Two battery blocks stand side by side in a steel case, and their live tabs must not touch the steel in front of and beside them. In mm, x from the centre plane, y from the pack's face, z from the table, the pair fills x ±65, y 44.5 to 195.5 and z 6 to 100; the tabs lie at y 55 to 66 and reach z 106, a steel stop faces the blocks at y 44, and partition wings beside them begin at y 185. Foam pads on the case's sides, up to y 176 and z 24, press the pair together, and the blocks have to slide down past them without dragging. It should resist flame, at up to 40 °C around the pack; 3,000 a year.

Only 0.5 mm is free between the stop and the blocks, so this is a film: flame-retardant polycarbonate, 0.5 mm thick. It is cut on a steel-rule die, a cheap tool, and both sides are folded hot.

The folded film is a U that is 130 mm wide inside, so it lies close round the pair. It stands on the floor and is 116 mm high. That takes it to z 122, which is 16 mm above the tabs.

The sides run back to y 180. They cover the whole length of the foam pads and end 5 mm before the partition's wings. A block being lowered therefore slides on smooth film and can't roll up the foam.

One piece with two folds has no joint near the tabs. The rear corners are rounded to R3, so that they don't catch a hand or a lead.

The model, in CadQuery:

```python
"""Insulating sheet. Film folded round the terminal end and the sides of the front blocks.

The origin lies on the centre plane, at the film's front face and on the case's floor: y 44, z 6 in the pack.
"""

import cadquery as cq

BEND_R = 1.0
CORNER_R = 3  # free corners that hands and leads meet
BLOCK_W = 65
FILM, FILM_H, FILM_SIDE = 0.5, 116, 136  # its sides lead the blocks past the side pads
PAIR_X = BLOCK_W / 2
PAIR_SIDE = PAIR_X + BLOCK_W / 2

x = PAIR_SIDE + FILM
inside = (
    cq.Workplane("XY", origin=(0, FILM, 0))
    .box(2 * PAIR_SIDE, FILM_SIDE - FILM, FILM_H, centered=(True, False, False))
    .edges("|Z and <Y")
    .fillet(BEND_R)
)
sheet = (
    cq.Workplane("XY")
    .box(2 * x, FILM_SIDE, FILM_H, centered=(True, False, False))
    .edges("|Z and <Y")
    .fillet(BEND_R + FILM)
    .cut(inside)
)

# Round the free corners of the flanges
sheet = sheet.faces(">Y").edges("|X").fillet(CORNER_R)

result = sheet
```
